One side of a two-sided link that holds a thumb cuff steady and tilts it. The two sides are alike and stand 5.4 mm apart, with the cuff's lug between them at one end.
- Datum: pivot I. Pivot J lies 94 mm along the link.
- At I, a pin ground to 6.03 mm must sit fast in both sides.
- At J, the link turns on a steel journal of 6 mm in a plain bush 6 × 8 × 3.
- A stay ties the sides at 80.2 mm. Its knurled ends are 3.06 mm thick and must sit fast.
- Up to 27 N in the link's plane.
- 5 N along the pivots, at J, should bend the pair by less than 1 mm.
- Worn on the hand, so keep it light. Two in each device, 20 a year.

Sideways stiffness settles this part. With 3 mm plates 12 mm wide, the pair has 2 × 12 × 3³ / 12 = 54 mm⁴. Even if the two bend separately, 5 N at 94 mm gives 5 × 94³ / (3 × 69,000 × 54) = 0.37 mm. In PA12 of the same section it would be about 15 mm.

So each side is cut from 3 mm 6061-T6 sheet, reamed and painted. The ends are rounded to 13 mm, which leaves 2.5 mm round the bush seat at J.

There are three bores: 6 mm at I for the pressed pin, 3 mm for the stay's knurled end, and 8 mm at J for the bush. The plate is as thick as the bush is long. Each bore has a 0.3 mm lead-in at both mouths, so pins and bush start straight from either face and one part serves both sides.

CAD program (CadQuery, mm):

```python
"""Long link."""

import cadquery as cq

LONG_L = 94  # from I to J
PIN_D = 6
LEAD_IN = 0.3
BUSH_D = 8  # outside of the bush at J
BAR_W = 12
LONG_T, LONG_END_D = 3, 13
STAY_AT = 13.8
STAY_SEAT_D = 3

LONG_BORES = [(0, PIN_D), (LONG_L - STAY_AT, STAY_SEAT_D), (LONG_L, BUSH_D)]

ends = (
    cq.Workplane("XY")
    .pushPoints([(0, 0), (LONG_L, 0)])
    .circle(LONG_END_D / 2)
    .extrude(LONG_T)
)
link = (
    cq.Workplane("XY")
    .box(LONG_L, BAR_W, LONG_T, centered=(False, True, False))
    .union(ends)
)
for x, d in LONG_BORES:
    link = link.faces(">Z").workplane(origin=(x, 0, LONG_T)).hole(d)

# a lead-in at both mouths of each bore
result = (
    link.edges("%CIRCLE")
    .filter(lambda e: e.radius() < BAR_W / 2)
    .chamfer(LEAD_IN)
)
```
